Two of these, back to back, carry the inside of a 1U patch panel. Datum: face, centre line, mid-height (z = 0); mm.

- Rack screws at x ±232.55, z 15.875, behind a 1.52 front plate; 450 between rails. The plate's flange runs 13 back over the walls and posts, its underside at z 20.3.
- Socket groups at x 0 and ±149 start at z 1.7. Each has M3 posts at ±37, 7 behind the face.
- Boards lie at z 4, on standoffs at -60.4 and +43.1 from each group's centre, 47.2 back. Posts and standoffs clinch into 4.2 holes.
- 24 cables at about 18.5 pitch lie at z 8. Their M3 clamp screws are 67 back, at ±18.5 and ±55.5 from each group's centre; an M5 earth screw is at x 74.5. Each cable needs a tie point within 100 of the face.
- The cover rests at z 20.8; M3 side screws at z 14.5, 38.7 back.
- Loads: 30 N of cables, 100 N by hand, 100 N tool blows on the floor.
- Earth path; indoors; 40,000 a year.

Only 1.7 mm is free under the sockets, which sets the sheet: DC01 steel, 1.52 thick, nickel plated so that it conducts.

The floor steps up 57.5 behind the face to a shelf at z 8. The step stiffens the sheet and closes the rear. Twenty-four T fingers at the shelf's edge take the cable ties; they end at 86.

The side walls carry the cover and turn outward into ears behind the front plate's, so the cable weight goes straight to the rack screws.

Threads are drawn and tapped collars. The M3 ones give 2.8 mm of thread, where the bare sheet gives 1.5. Three more collars and three countersunk holes in the floor are placed so that two identical trays screw together back to back.

With 16 collars and 24 fingers on each of 40,000 trays, a progressive die is worth its cost. The weak spot is the end of the wall's bend, which I estimate near yield when a hand pushes 100 N on the shelf's end.

The model, in CadQuery:

```python
"""Tray."""

import cadquery as cq

WIDTH, HEIGHT, EAR_R = 482.6, 43.65, 4
RACK_X, RACK_Z, RACK_SLOT = 465.1, 31.75, (10, 7)
T, R = 1.52, 0.76  # steel of plate and trays, and its inner bend radius
BODY = 448.6  # over flanges, walls and covers
RELIEF_W = 2.4
MID = HEIGHT / 2
PORT_PITCH = 18.5
GROUP_PITCH = 149
GROUP_X = [-GROUP_PITCH, 0, GROUP_PITCH]
PORT_X = [(i - 3.5) * PORT_PITCH for i in range(8)]
GAP_X = [(i - 3) * PORT_PITCH for i in range(7)]
POST_X, POST_Y = GAP_X[1::4], 7  # the screws in the flanges stand clear of the bends
POST_D = 4.2
SHIELD_T = 0.2
IDC_PORT_PITCH = 17.25
IDC_Y = (30, 47)
IDC_AT = [((i - 3.5) * IDC_PORT_PITCH, IDC_Y[i % 2]) for i in range(8)]
STANDOFF_AT = [(x, IDC_Y[1]) for x, _ in IDC_AT[::6]]
DEPTH = 74
COVER_T = 1
LIP_END = 18
JOGGLE_Y = 14
COVER_SCREW_Z = 14.5
COVER_SCREW_Y = SHIELD_T + sum(IDC_Y) / 2  # between the boards' two rows of wire terminals, where no wire's cut end faces the screw's tip
INNER = BODY / 2 - T  # inside of a side wall
FLOOR_W, FLOOR_Y, BAY_Y, TONGUE_W = 443, 2, 20, 16  # under the socket groups, the floor is a tongue to each post
WALL_Y, WALL_LOW, NOSE_TOP = (6, 55), 2.7, 19.8  # where a wall is bent from the floor; its free lower edge; its top under the flange
WALL_TOP, WALL_END = MID - COVER_T, DEPTH - COVER_T
EAR_INSET = 0.5  # the walls end in ears behind the plate's, which take the cables' weight to the rack screws
STEP_Y, SHELF_Z = 57.5, 8  # the step closes the case at the rear; the cables lie on the shelf
TIE_Y, TIE_STEM, TIE_HEAD, TIE_R = 78, (10, 5), (15, 3), 1
FLOOR_SCREW_X, FLOOR_SCREW_Y = [g + IDC_AT[5][0] for g in GROUP_X], 49  # each tray is screwed to the other
CLAMP_Y, EARTH_X = 67, GROUP_PITCH / 2
M3_HOLE, M3_COLLAR, M5_COLLAR = 3.4, (3, 1.3), (5, 1.6)
CASE_SINK, FLOOR_SINK = (M3_HOLE, 5.6, 90), (M3_HOLE, 5.2, 90)  # on the floor, the heads stand 0.2 proud
ALL_PORT_X, ALL_CLAMP_X, ALL_POST_X = ([g + x for g in GROUP_X for x in places] for places in (PORT_X, GAP_X[::2], POST_X))
ALL_STANDOFFS = [(g + x, y + SHIELD_T) for g in GROUP_X for x, y in STANDOFF_AT]

# outlines of the bent sheets, with the radii of their bends
TRAY_LINE = [(FLOOR_Y, 0), (STEP_Y + T, 0, R + T), (STEP_Y + T, SHELF_Z - T, R), (TIE_Y, SHELF_Z - T),
             (TIE_Y, SHELF_Z), (STEP_Y, SHELF_Z, R + T), (STEP_Y, T, R), (FLOOR_Y, T)]
WALL_LINE = [(FLOOR_W / 2, 0), (BODY / 2, 0, R + T), (BODY / 2, WALL_LOW),
             (INNER, WALL_LOW), (INNER, T, R), (FLOOR_W / 2, T)]
EAR_LINE = [(INNER, 3 * T), (INNER, T, R + T), (BODY / 2 + 1.5 * R, T),
            (BODY / 2 + 1.5 * R, 2 * T), (BODY / 2, 2 * T, R), (BODY / 2, 3 * T)]


def rounded(corners):
    """A face from its corners: (u, v), or (u, v, radius)."""
    sketch = cq.Sketch().polygon([p[:2] for p in corners + corners[:1]])
    for u, v, radius in [p for p in corners if len(p) == 3]:
        sketch = sketch.reset().vertices(cq.selectors.NearestToPointSelector((u, v, 0))).fillet(radius)
    return sketch.reset()


def side_plane(x, y, z):
    """A plane on a side face, looking outward."""
    return cq.Plane(origin=(x, y, z), xDir=(0, 1, 0), normal=(x, 0, 0))


def tie_edge():
    """Corners of the shelf's rear edge from left to right, with a T finger for each cable's tie."""
    neck, end = TIE_Y + TIE_STEM[1], TIE_Y + TIE_STEM[1] + TIE_HEAD[1]
    half = [(TIE_STEM[0] / 2, TIE_Y), (TIE_STEM[0] / 2, neck), (TIE_HEAD[0] / 2, neck), (TIE_HEAD[0] / 2, end)]
    return [p for x in ALL_PORT_X for p in [(x - u, y) for u, y in half] + [(x + u, y) for u, y in half[::-1]]]


def bays():
    """From x to x, where the floor is cut back between two tongues."""
    return [(a + TONGUE_W / 2, b - TONGUE_W / 2) for a, b in zip(ALL_POST_X, ALL_POST_X[1:])]


def wall_corners():
    """A side wall as (y, z), from its rear edge forward over the top to the ear's bend."""
    nose = EAR_LINE[0][1]
    return [(WALL_END, WALL_LOW, TIE_R), (WALL_END, WALL_TOP, TIE_R), (LIP_END - TIE_R, WALL_TOP), (JOGGLE_Y, NOSE_TOP), (nose, NOSE_TOP), (nose, WALL_LOW)]


def ear_corners():
    """A wall's ear as (x, z), from the top down."""
    root, shoulder, end, top = EAR_LINE[2][0], BODY / 2 + RELIEF_W, WIDTH / 2 - EAR_INSET, MID - EAR_INSET
    return [(root, NOSE_TOP), (shoulder, NOSE_TOP), (shoulder, top, TIE_R), (end, top, EAR_R - EAR_INSET), (end, WALL_LOW, TIE_R), (root, WALL_LOW)]


POSTS = [(x, POST_Y) for x in ALL_POST_X]
FLOOR_SCREWS = [(x, FLOOR_SCREW_Y) for x in FLOOR_SCREW_X]
COVER_SCREWS = [side_plane(s * BODY / 2, COVER_SCREW_Y, COVER_SCREW_Z) for s in (-1, 1)]

# the right wall: its bend, its sheet and its ear
bend = cq.Workplane("XZ", origin=(0, WALL_Y[0], 0)).placeSketch(rounded(WALL_LINE)).extrude(WALL_Y[0] - WALL_Y[1])
sheet = cq.Workplane("YZ", origin=(INNER, 0, 0)).placeSketch(rounded(wall_corners())).extrude(T)
ear_bend = cq.Workplane("XY", origin=(0, 0, WALL_LOW)).placeSketch(rounded(EAR_LINE)).extrude(NOSE_TOP - WALL_LOW)
ear = (
    cq.Workplane("XZ", origin=(0, T, 0))
    .placeSketch(rounded(ear_corners()))
    .extrude(-T)
    .pushPoints([(RACK_X / 2, RACK_Z / 2)])
    .slot2D(*RACK_SLOT)
    .cutBlind(-T)
)
walls = bend.union(sheet).union(ear_bend).union(ear).mirror("YZ", union=True)

# floor, step and shelf
floor = cq.Workplane("YZ").placeSketch(rounded(TRAY_LINE)).extrude(FLOOR_W / 2, both=True)
shelf_edge = [(FLOOR_W / 2, DEPTH), (FLOOR_W / 2, TIE_Y), *tie_edge()[::-1], (-FLOOR_W / 2, TIE_Y), (-FLOOR_W / 2, DEPTH)]
fingers = cq.Sketch().polygon(shelf_edge + shelf_edge[:1]).vertices("not (<X or >X)").fillet(TIE_R).reset()
tray = walls.union(floor).union(cq.Workplane("XY", origin=(0, 0, SHELF_Z)).placeSketch(fingers).extrude(-T))

for left, right in bays():
    tray = tray.cut(
        cq.Workplane("XY")
        .box(right - left, 2 * BAY_Y, T, centered=(True, True, False))
        .edges("|Z")
        .fillet(EAR_R)
        .translate(((left + right) / 2, 0, 0))
    )
tray = tray.cut(cq.Workplane("XY").pushPoints(POSTS + ALL_STANDOFFS).circle(POST_D / 2).extrude(T))

under = SHELF_Z - T
for (thread, height), z, way, places in (
    (M3_COLLAR, under, -1, [(x, CLAMP_Y) for x in ALL_CLAMP_X]),
    (M5_COLLAR, under, -1, [(EARTH_X, CLAMP_Y)]),
    (M3_COLLAR, T, 1, [(-x, FLOOR_SCREW_Y) for x in FLOOR_SCREW_X]),
):  # collars, drawn and tapped
    collars = cq.Workplane("XY", origin=(0, 0, z)).pushPoints(places).circle((thread + T) / 2).extrude(way * height)
    holes = cq.Workplane("XY", origin=(0, 0, z)).pushPoints(places).circle(thread / 2).extrude(max(T, height), both=True)
    tray = tray.union(collars).cut(holes)

for plane in COVER_SCREWS:
    tray = tray.copyWorkplane(cq.Workplane(plane)).pushPoints([(0, 0)]).cskHole(*CASE_SINK, depth=T)
tray = (
    tray.copyWorkplane(cq.Workplane("XY", origin=(0, 0, T)))
    .pushPoints(FLOOR_SCREWS)
    .cskHole(*FLOOR_SINK, depth=T)
)

result = tray
```
